Give the round lid of a dirty-water tank a grip. The lid lies in the roof of a cleaning robot and is lifted off after every shift, often with wet gloves.

Datum: the lid's axis at roof level, z up. The lid is painted ABS. From the middle outward it has a dished floor at z −6 out to about 115 mm radius, a flat land at z 7 between 129 and 155 mm, and a rim whose top is at z 23. Nothing may stand above the rim, since people put things on the roof. The lid seals by suction, so it must not be pierced.

Lid and sticking gasket take a pull of 30 N. We need 150 a year, in the body's colour.

No hole is allowed, so the grip is bonded, and ABS on ABS can be joined with solvent cement. A strip of 4 mm sheet, 36 mm wide, is bent hot into a low bridge right across the dish and painted with the lid.

It is 304 mm long. Its feet, 20 mm each, stand on the flat land, with the outer corners 153 mm from the axis. The middle rises until its top is level with the rim at z 23. Its underside is then at z 19, which leaves 25 mm above the dished floor for gloved fingers.

Taken as simply supported over the 264 mm between the feet, 30 N in the middle gives 2.0 N m over 96 mm³, or 21 MPa. The bonded feet hold its ends, so the real stress is lower.

The model, in build123d:

```python
"""Lid bar."""

import math
from functools import cache
from build123d import *

SKIN = 4
GLUE_LINE = 0.2
LID_T = 3
LID_TOP = 23
LID_BAR = (304, 36)
GASKET_T = 4
Z = Vector(0, 0, 1)
SIDES = (1, -1)


def shape(*corners):
    """A face with these corners; a third number rounds the corner."""
    face = Face(Wire.make_polygon([c[:2] for c in corners]))
    for x, y, r in (c for c in corners if len(c) > 2):
        face = face.fillet_2d(r, [face.vertices().sort_by_distance((x, y, 0))[0]])
    return face if face.normal_at().Z > 0 else -face


def folded(points, thickness, radius):
    """The section of a bent sheet whose middle follows points."""
    p = [Vector(*q) for q in points]
    ways = [(b - a).normalized() for a, b in zip(p, p[1:])]
    lefts = [Z.cross(w) * thickness / 2 for w in ways]
    edges = []
    for side in SIDES:
        bends = [(*tuple(q + (a + b) * side / (1 + math.cos(math.radians(a.get_angle(b)))))[:2], radius + thickness * (a.cross(b).Z * side < 0)) for q, a, b in zip(p[1:], lefts, lefts[1:])]
        edges += [tuple(p[0] + lefts[0] * side)[:2], *bends, tuple(p[-1] + lefts[-1] * side)[:2]][::side]
    return shape(*edges)


@cache
def make_lid_bar():
    """The handle across the lid's dish."""
    (length, width), low, high = LID_BAR, GASKET_T + LID_T + GLUE_LINE + SKIN / 2, LID_TOP - SKIN / 2
    half = [(length / 2, low), (length / 2 - 20, low), (length / 2 - 20 - 2 * (high - low), high)]
    with BuildPart() as piece:
        extrude(Plane.YZ * folded([*((-y, z) for y, z in half), *half[::-1]], SKIN, 8), width / 2, both=True)
    return piece.part


result = make_lid_bar()
```
